A servo motor with 95 N m of peak torque at up to 3,220 rpm drives a robot's shoulder reducer through this pinion, in oil, with frequent reversals. From the motor's mounting face outward, the shaft ends at 26 mm and has a 20 mm bore 40 mm deep, with a keyway for a 6 x 6 x 32 key and an M6 thread 16 mm deep in its floor; three gears of 68 teeth, module 1.5, stand 120° apart at 63.75 mm from the axis, with their teeth between 48 and 63 mm. The works can't grind tooth flanks, and two pinions go into each of 1,000 robots a year.

The centre distance leaves 17 teeth of module 1.5, which is just enough to hob without undercut. At 95 N m the three meshes share 95 / 0.01275 = 7.5 kN, and their side forces cancel, so the pinion needs no bearing of its own.

It is 16MnCr5, turned, keyseated, hobbed and case-hardened. The flanks stay as hobbed, with each tooth 0.06 mm thin for backlash. Only the shank is ground, true to the teeth.

The teeth are 17 mm wide and overlap the gears by 1 mm at each end. The shank is 20.03 mm, a press fit, and seats on the bore's floor. It is thinner than the 21.75 mm tooth root, so the hob runs out freely. Torque puts about 61 MPa of shear in its free length. The keyseat is 3.5 mm deep, and a 6.6 mm hole takes an M6 draw screw.

CAD program (CadQuery, mm):

```python
"""Shoulder pinion. z = 0 is the motor's mounting face and z points into the motor, so distances outward from that face are negative."""

import math
import cadquery as cq

CLEAR = {3: 3.4, 4: 4.5, 5: 5.5, 6: 6.6, 8: 9, 10: 11, 12: 13.5, 16: 17.5, 20: 21, 24: 28}
TIGHT = 0.03


def polar(radius, angle):
    return radius * math.cos(math.radians(angle)), radius * math.sin(math.radians(angle))


# The motor's shaft
reach, shank, grip, draw = 26, 20, 40, 6
key = (32, 6, 3.5)

BACKLASH = 0.04


def tip_diameter(module, teeth):
    return module * (teeth + 2)


def gear_outline(workplane, module, teeth, backlash=BACKLASH):
    """Involute teeth of 20 degrees, the first centred on x."""
    pitch = module * teeth / 2
    base, root, tip = pitch * math.cos(math.radians(20)), pitch - 1.25 * module, pitch + module
    involute = lambda r: math.tan(math.acos(base / r)) - math.acos(base / r)
    half = lambda r: math.degrees((math.pi / 2 - backlash) / teeth + involute(pitch) - involute(max(r, base)))
    flank = (base + tip) / 2
    outline = workplane.moveTo(*polar(root, -half(root)))
    for k in range(teeth):
        middle = 360 * k / teeth
        if k:
            outline = outline.lineTo(*polar(root, middle - half(root)))
        outline = (
            outline.lineTo(*polar(base, middle - half(base)))
            .threePointArc(polar(flank, middle - half(flank)), polar(tip, middle - half(tip)))
            .lineTo(*polar(tip, middle + half(tip)))
            .threePointArc(polar(flank, middle + half(flank)), polar(base, middle + half(base)))
            .lineTo(*polar(root, middle + half(root)))
        )
    return outline.close()


module, teeth = 1.5, 17
low, high = -64, -47  # low and high: the teeth, from the motor's flange
edge = 0.5

# Without a hub, the shank seats on the floor of the shaft's bore.
tip_radius = tip_diameter(module, teeth) / 2
shank_radius = (shank + TIGHT) / 2
floor = grip - reach
blank = (
    cq.Workplane("XZ")
    .polyline([
        (0, low),
        (tip_radius - edge, low),
        (tip_radius, low + edge),
        (tip_radius, high),
        (shank_radius, high),
        (shank_radius, floor - edge),
        (shank_radius - edge, floor),
        (0, floor),
    ])
    .close()
    .revolve(360, (0, 0), (0, 1))
)

# The tooth gaps
rim = cq.Workplane("XY", origin=(0, 0, low)).circle(tip_radius + 1)
gaps = gear_outline(rim, module, teeth).extrude(high - low)

length, width, depth = key
keyseat = (
    cq.Workplane("YZ", origin=(shank / 2 + 0.5, 0, grip / 2 - reach))
    .slot2D(length, width, 90)
    .extrude(-(depth + 0.5))
)

result = (
    blank.cut(gaps)
    .faces(">Z")
    .workplane(origin=(0, 0, floor))
    .hole(CLEAR[draw])
    .cut(keyseat)
)
```
